- Mounts a hollow reducer in the elbow of a welding robot; the reducer turns the forearm.
- Datum: the elbow's rear seat face, forward positive.
- Elbow: 152.3 mm bore, eight M6 threads on a 166 circle.
- Reducer: its flange, 147 across and 11 thick, seats at +19 and faces forward. Twelve M5 screws on a 132 circle come from the front. Its 115 mm body points to the rear.
- A bearing further forward sets the shaft's centre, so this joint must be able to shift sideways before it is tightened.
- The reducer must come out to the rear, with its shaft.
- Room behind the seat: 182 mm across; a belt runs 19.5 mm behind.
- Peak torque 210 N m.
- 400 a year; clean, closed space.

The reducer faces forward but has to leave to the rear, so it needs a ring that is smaller than the elbow's bore and larger than the reducer's flange. That is a 152 mm spigot, 19 mm long, behind which a 180 mm flange, 8 mm thick, bears on the elbow.

The bore gives the spigot 0.3 mm of play. The front bearing centres the shaft, and only then are the eight M6 screws tightened. Friction carries the torque: 210/(0.083 × 8 × 0.15) = 2.1 kN of clamp per screw, which is modest for an M6.

It is turned from 6061-T6 tube. The seat face, the pilot and the 115.06 mm bore are cut in one chucking, so the reducer sits true. Twelve M5 threads, 12 mm deep, lie midway in the ring's wall. It is left bare, since the space is clean and closed.

The model, in build123d:

```python
"""J4 carrier. The reducer seats on z = 0, and z points forward; the elbow's rear seat face lies at z = -19."""

import math
from typing import NamedTuple
from build123d import *

X, Y, Z = Vector(1, 0, 0), Vector(0, 1, 0), Vector(0, 0, 1)
CUT = Mode.SUBTRACT


class Wave(NamedTuple):
    """Hollow strain wave unit: its flange seats on z = 0, the output looks up, the input down."""
    flange: float
    thick: float
    pcd: float
    screw: int
    body: float
    depth: float
    out_z: float
    bore: float
    shaft: float
    output: float
    out_pcd: float
    out_count: int
    out_screw: int
    input: float
    in_pcd: float
    in_screw: int
    tail: float


WAVE32 = Wave(147, 11, 132, 5, 115, 32.5, 25, 36, 44, 97, 72, 12, 5, 54, 45, 4, 39.5)
LEAD_IN = 0.5
PLAY = 0.06
PITCH = {3: 0.5, 4: 0.7, 5: 0.8, 6: 1, 8: 1.25, 10: 1.5, 12: 1.75, 14: 1.5, 16: 2, 32: 1.5}
CLEAR = {3: 3.4, 4: 4.5, 5: 5.5, 6: 6.6, 8: 9, 10: 11, 12: 13.5, 16: 18}
GAUGE = 6
EAR_FLOOR = -62
J4_SEAT_Y = -81
J4_CARRIER = (152, 180, 8)
J4_CARRIER_PCD = 166


class Holes(NamedTuple):
    """Drilled holes that start at the points and run along way. Kinds: plain, through, tap, tap through, ream, ream through."""
    points: list
    way: Vector
    d: float
    depth: float
    kind: str = "through"


class Seat(NamedTuple):
    """A round, flat-bottomed bore or spot face. A fit has a lead-in; cored is the hole that the casting already has."""
    at: Vector
    way: Vector
    d: float
    depth: float
    fit: bool = False
    cored: float = 0


class Notch(NamedTuple):
    """A milled notch for the zero gauge. It is sunk along way, and its middle runs from at by run."""
    at: Vector
    way: Vector
    run: Vector
    depth: float


def facing(at, way):
    across = Y if abs(way.X) > 0.9 else X
    return Plane(origin=at, x_dir=across - way * across.dot(way), z_dir=way)


def ring(centre, way, pcd, count, start=0):
    plane = facing(centre, way)
    return [plane.from_local_coords(Vector(pcd / 2, 0).rotate(Axis.Z, start + 360 * k / count)) for k in range(count)]


def outline(points, plane=Plane.XY, radius=0):
    """A face through the points. Its corners take the radius, or the third number of their point."""
    turns = []
    for before, point, after in zip(points[-1:] + points[:-1], points, points[1:] + points[:1]):
        r, corner = point[2] if len(point) > 2 else radius, Vector(*point[:2])
        u, v = ((Vector(*p[:2]) - corner).normalized() for p in (before, after))
        half = math.acos(u.dot(v)) / 2
        turns.append([corner + u * (r / math.tan(half)), corner + (u + v).normalized() * (r / math.sin(half) - r), corner + v * (r / math.tan(half))] if r else [corner])
    edges = []
    for turn, following in zip(turns, turns[1:] + turns[:1]):
        if len(turn) > 1:
            edges.append(Edge.make_three_point_arc(*turn))
        if (following[0] - turn[-1]).length > 1e-6:
            edges.append(Edge.make_line(turn[-1], following[0]))
    return plane * Face(Wire(edges))


def pull(face, way, length, draft=0, mode=Mode.ADD):
    """Extrudes the face along way, narrowing by the draft."""
    return extrude(face if face.normal_at().dot(way) > 0 else -face, amount=length, taper=draft, mode=mode)


def spin(profile, at=Vector(), way=Z, mode=Mode.ADD):
    """Revolves (radius, height) points about way."""
    plane = facing(at, way)
    return revolve(outline(profile, Plane(at, plane.x_dir, -plane.y_dir)), Axis(at, way), mode=mode)


def broken(profile, size=LEAD_IN):
    """A turned profile (anticlockwise) with its square outer corners chamfered."""
    out = []
    for before, point, after in zip(profile[-1:] + profile[:-1], profile, profile[1:] + profile[:1]):
        corner = Vector(*point)
        u, v = Vector(*before) - corner, Vector(*after) - corner
        if point[0] and u.cross(v).Z < 0 and abs(u.dot(v)) < 1e-6 and min(u.length, v.length) > 2.4 * size:
            out += [(p.X, p.Y) for p in (corner + u.normalized() * size, corner + v.normalized() * size)]
        else:
            out.append(point)
    return out


def tap_drill(d):
    return round(d - PITCH[d] + 0.01, 1)


def machine(features):
    """Cuts seats and notches into the part that is being built, and then all holes."""
    holes = []
    for f in features:
        if isinstance(f, Notch):
            r, end = GAUGE / 2, f.run.length + GAUGE / 2
            pull(outline([(-r, -r), (end, -r), (end, r), (-r, r)], Plane(f.at, f.run, f.way), r), f.way, f.depth, mode=CUT)
            continue
        r = f.d / 2
        if isinstance(f, Seat):
            mouth = [(r + LEAD_IN, 0), (r, LEAD_IN)] if f.fit else [(r, 0)]
            spin([(0, 0), *mouth, (r, f.depth), (0, f.depth)], f.at, f.way, CUT)
            continue
        end = [(r, f.depth), (0, f.depth + (0 if "through" in f.kind else 0.6 * r))]
        if f.kind == "tap":
            core, floor = tap_drill(f.d) / 2, f.depth + 3 * PITCH[f.d]
            end = [(r, f.depth), (core, f.depth), (core, floor), (0, floor + 0.6 * core)]
        hole = spin([(0, 0), (r, 0), *end], mode=Mode.PRIVATE)
        holes += [facing(p, f.way).location * hole for p in f.points]
    if holes:
        add(holes, mode=CUT)


def turned(profile, *features):
    with BuildPart() as piece:
        spin(profile)
        machine(features)
    return piece.part


def bolt_circle(z, pcd, count, start=0):
    return ring(Z * z, Z, pcd, count, start)


J4_CARRIER_Z = J4_SEAT_Y - EAR_FLOOR
J4_CARRIER_PROFILE = broken([((WAVE32.body + PLAY) / 2, J4_CARRIER_Z - J4_CARRIER[2]), (J4_CARRIER[1] / 2, J4_CARRIER_Z - J4_CARRIER[2]), (J4_CARRIER[1] / 2, J4_CARRIER_Z), (J4_CARRIER[0] / 2, J4_CARRIER_Z), (J4_CARRIER[0] / 2, 0), ((WAVE32.body + PLAY) / 2, 0)])
J4_CARRIER_HOLES = [Holes(bolt_circle(0, WAVE32.pcd, 12), -Z, 5, 12, "tap"), Holes(bolt_circle(J4_CARRIER_Z, J4_CARRIER_PCD, 8, 22.5), -Z, CLEAR[6], J4_CARRIER[2])]

result = turned(J4_CARRIER_PROFILE, *J4_CARRIER_HOLES)
```
